Six uprights carry a factory robot's roller deck above its chassis.

- Below: a foot plate, 56 mm across the robot. Above: a 40 mm wide crosswise beam, 529 mm higher.
- Brackets that steady the body panels are fixed to the rear face, and at the two middle posts to the front face as well. Each needs two M5 threads 20 mm apart, level with each other, 114 mm above the foot, placed evenly about the post's centre.
- Loads: 1 kN down; 70 Nm fore and aft at the foot when the robot brakes, falling to nothing at the beam.
- Indoors, coated together with the frame.
- 600 a year, and one version should serve all six places.

Square tube of 40 x 40 x 2 mm matches the beam's width and gives flat faces for the brackets. It is S235, sawn to 529 mm and welded at both ends.

At the foot, 70 Nm on a section modulus of 3.5 cm³ is 20 MPa. The bracket holes take metal from the two walls that work hardest in this direction. There the moment is down to 55 Nm and the modulus to about 2.5 cm³, so the stress is 22 MPa, hardly more.

A 2 mm wall is too thin for a lasting M5 thread, so the holes are 7 mm for blind rivet nuts. They pass through both the front and the rear wall, which lets the same post take a bracket on either face or on both.

The part in build123d (millimetres):

```python
"""Post. The origin is at mid-length, and +x points down to the foot. Drilled through both walls, so that it takes a bracket on either face."""

from build123d import *

PLATE = 8
TUBE = 40
TUBE_R = 4
THIN_WALL = 2
RIVET_NUT = {5: (7, 12), 6: (9, 15)}  # hole, length
HIGH_SCREW_Z = 755
DECK_TOP = 198
RAIL_LOW = HIGH_SCREW_Z - TUBE / 2
POST_SCREW_Z = 320
POST_SCREW_Y = (-10, 10)
CUT = Mode.SUBTRACT


def across(axis, a, b, frame):
    low, high = sorted((a, b))
    plane = {"x": Plane.YZ.offset(low), "y": Plane.XZ.offset(-high), "z": Plane.XY.offset(low)}[axis]
    return Plane(frame * plane.location) if frame else plane, high - low


def slab(axis, a, b, w, h, r=0, at=((0, 0),), mode=Mode.ADD):
    plane, depth = across(axis, a, b, None)
    with BuildSketch(plane) as sketch, Locations(*at):
        RectangleRounded(w, h, r) if r else Rectangle(w, h)
    extrude(sketch.sketch, depth, dir=plane.z_dir, mode=mode)


def window(axis, a, b, w, h, r=0, at=((0, 0),)):
    slab(axis, a, b, w, h, r, at, CUT)


def boss(axis, a, b, d, at=((0, 0),), mode=Mode.ADD, frame=None):
    plane, depth = across(axis, a, b, frame)
    with BuildSketch(plane) as sketch, Locations(*at):
        Circle(d / 2)
    extrude(sketch.sketch, depth, dir=plane.z_dir, mode=mode)


def holes(axis, a, b, d, at=((0, 0),), frame=None):
    boss(axis, a, b, d, at, CUT, frame)


def square_tube(length, wall):
    slab("x", -length / 2, length / 2, TUBE, TUBE, TUBE_R)
    window("x", -length / 2, length / 2, TUBE - 2 * wall, TUBE - 2 * wall, TUBE_R - wall)


POST_L = RAIL_LOW - DECK_TOP - PLATE

with BuildPart() as part:
    square_tube(POST_L, THIN_WALL)
    holes("z", -TUBE / 2, TUBE / 2, RIVET_NUT[5][0], [(RAIL_LOW - POST_L / 2 - POST_SCREW_Z, y) for y in POST_SCREW_Y])

result = part.part
```
